This pulley turns the ball-screw nut that lifts a robot's tool. It hangs under the nut; distances are measured down from the nut's lower face.
- Nut: 43 mm outside, with four M5 threads on a 36 mm circle in its face. A 25 mm shaft slides through.
- Belt: HTD 5M, 9 mm wide, its middle at 7.5 mm, from a 40-tooth motor pulley. The nut must turn 1.1 times slower than the motor.
- Torque at the nut: 4.2 N m at peak; about 2,700 rpm.
- The belt lies flat and mustn't drop off.
- Another pulley turns below, its top at 17.5 mm, and nothing may touch it.
- 500 a year.

The ratio of 1.1 on 40 teeth gives 44 teeth, 68.9 mm across. The pulley is turned from 6061-T6, its teeth are milled, and its screw holes are drilled in the same hold, so that all run true to each other.

A recess 43 mm wide and 2 mm deep fits over the nut's end and centres the pulley; four M5 screws carry the torque.

The next pulley leaves only 17.5 mm of height. So the underside is dished, 51 mm wide, up to a web 7 mm thick, and the screw heads lie inside the dish. The whole pulley ends at 14.5 mm, which leaves 3 mm of air.

The teeth run from 2 to 13 mm, with the belt's middle at their centre. Below them a rim 73.9 mm across keeps the belt from dropping. The 27 mm bore clears the shaft by 1 mm all round.

The model, in build123d:

```python
"""Screw pulley. z = 0 is the nut's lower face and z points down, so the model stands upside down."""

import math
from collections import namedtuple
from build123d import *

def ring(count, circle, start=0.0, centre=(0, 0)):
    """Evenly spaced places on a bolt circle."""
    turns = [math.radians(start + 360 * k / count) for k in range(count)]
    return [(centre[0] + circle / 2 * math.cos(a), centre[1] + circle / 2 * math.sin(a)) for a in turns]


def lean(height, degrees):
    return height * math.tan(math.radians(degrees))


CLEAR = {2.5: 2.9, 3: 3.4, 4: 4.5, 5: 5.5, 6: 6.6, 8: 9, 10: 11, 14: 15.5}
LEAD_IN = 0.5
BELT_PITCH = 5
PITCH_LINE = 0.57
GAP_DEPTH, GAP_ROOT, GAP_FLANK, GAP_TIP = 2.2, 1.6, 6, 0.48  # a pulley's gap: depth, root radius, flank angle and tip radius
TOOTH_LEN = 15
Stage = namedtuple("Stage", "length width small large height")
LIFT_STAGE = Stage(740, 9, 40, 44, 79.5)
RIM_T = 1.5
LOWER_RIM_OVER = 5
NUT_INNER = 43
NUT_PULLEY_SCREWS = ring(4, 36, 45)
Nut = namedtuple("Nut", "seat ring face length")
SPLINE_NUT, SCREW_NUT = Nut(12, 25, 32, 67), Nut(113, 21, 26, 55)
NUT_HUB = 50
NUT_PILOT = 2
PULLEY_BORE = 27


def pitch_radius(teeth):
    return teeth * BELT_PITCH / (2 * math.pi)


def pulley_d(teeth):
    return 2 * (pitch_radius(teeth) - PITCH_LINE)


def face_width(stage):
    return min(stage.width + 2, TOOTH_LEN)


FLIP = Rot(0, 180, 0)
CUT = Mode.SUBTRACT


def half_section(profile):
    """Half the section of a round piece, from (diameter, z) corners."""
    with BuildSketch(Plane.XZ) as section:
        with BuildLine():
            Polyline([(d / 2, z) for d, z in profile], close=True)
        make_face()
    return section.sketch


class Turned(BasePartObject):
    """A round feature about z, from (diameter, z) corners."""

    def __init__(self, profile, mode=Mode.ADD):
        super().__init__(Solid.revolve(half_section(profile).face(), 360, Axis.Z), mode=mode)


class Round(Turned):
    """A boss or hole from z0 to z1; with draft it narrows toward z1."""

    def __init__(self, d, z0, z1, mode=Mode.ADD, draft=0.0):
        super().__init__([(0, z0), (d, z0), (d - 2 * lean(abs(z1 - z0), draft), z1), (0, z1)], mode)


class Bore(Turned):
    """A seat with its lead-in, sunk from z = 0."""

    def __init__(self, d, depth, lead=LEAD_IN, mode=CUT):
        super().__init__([(0, 0), (d + 2 * lead, 0), (d, -lead), (d, -depth), (0, -depth)], mode)


class Prism(BasePartObject):
    """A sketch raised from z0 to z1; with draft it narrows toward z1."""

    def __init__(self, sketch, z0, z1, mode=Mode.ADD, draft=0.0):
        solids = [Solid.extrude(face, (0, 0, abs(z1 - z0))) for face in sketch.faces()]
        if draft:
            solids = [solid.draft(solid.faces().filter_by(Plane.XY, reverse=True), Plane.XY, draft) for solid in solids]
        if z1 < z0:
            solids = [solid.mirror(Plane.XY) for solid in solids]
        super().__init__(Compound([solid.moved(Pos(0, 0, z0)) for solid in solids]), mode=mode)


def at(places, z=0.0):
    return Locations(*[(x, y, z) for x, y in places])


def from_below(places, z=0.0):
    return Locations(*[Pos(x, y, z) * FLIP for x, y in places])


def gap_side(teeth):
    """Half an HTD 5M gap on the +x axis: where its tip radius leaves the outside diameter, the flank's two ends, and the root."""
    r, tilt = pulley_d(teeth) / 2, math.radians(GAP_FLANK)
    root, along, across = Vector(r - GAP_DEPTH + GAP_ROOT, 0), Vector(math.cos(tilt), math.sin(tilt)), Vector(-math.sin(tilt), math.cos(tilt))
    beside = root + across * (GAP_ROOT + GAP_TIP)
    length = math.sqrt((r - GAP_TIP) ** 2 - beside.dot(across) ** 2) - beside.dot(along)
    tip = beside + along * length
    return tip.normalized() * r, tip - across * GAP_TIP, root + across * GAP_ROOT, Vector(r - GAP_DEPTH, 0)


def toothed(teeth):
    """The section of an HTD 5M pulley."""
    land, top, foot, root = gap_side(teeth)
    land_2, top_2, foot_2 = (Vector(p.X, -p.Y) for p in (land, top, foot))
    with BuildLine() as pitch:
        RadiusArc(land_2, top_2, -GAP_TIP)
        Line(top_2, foot_2)
        ThreePointArc(foot_2, root, foot)
        Line(foot, top)
        RadiusArc(top, land, -GAP_TIP)
        RadiusArc(land, land_2.rotate(Axis.Z, 360 / teeth), -land.length)
    with BuildSketch() as sketch:
        make_face([edge.rotate(Axis.Z, 360 * k / teeth) for k in range(teeth) for edge in pitch.edges()])
    return sketch.sketch


def lower_rim(stage):
    """Diameter of the rim under a stage's large pulley."""
    return pulley_d(stage.large) + LOWER_RIM_OVER


def nut_pulley_sizes(stage, nut):
    """From the nut's face: where the teeth begin and end, the web's face, and the dish's diameter."""
    face = nut.seat + nut.face if nut is SPLINE_NUT else nut.seat - nut.face
    start = abs(stage.height - face) - face_width(stage) / 2
    return start, start + face_width(stage), start + face_width(stage) // 2, round(pulley_d(stage.large) - 18)


stage = LIFT_STAGE
nut = SCREW_NUT

start, end, web, dish = nut_pulley_sizes(stage, nut)
rim_z = start - RIM_T if nut is SPLINE_NUT else end
with BuildPart() as pulley:
    Round(NUT_HUB, -NUT_PILOT, start)
    Prism(toothed(stage.large), start, end)
    Round(lower_rim(stage), rim_z, rim_z + RIM_T)
    Round(dish, web, end + RIM_T, CUT)
    Round(PULLEY_BORE, 0, web, CUT)
    with from_below([(0, 0)], -NUT_PILOT):
        Bore(NUT_INNER, NUT_PILOT)
    with at(NUT_PULLEY_SCREWS):
        Round(CLEAR[5], -NUT_PILOT, web, CUT)

result = pulley.part
```
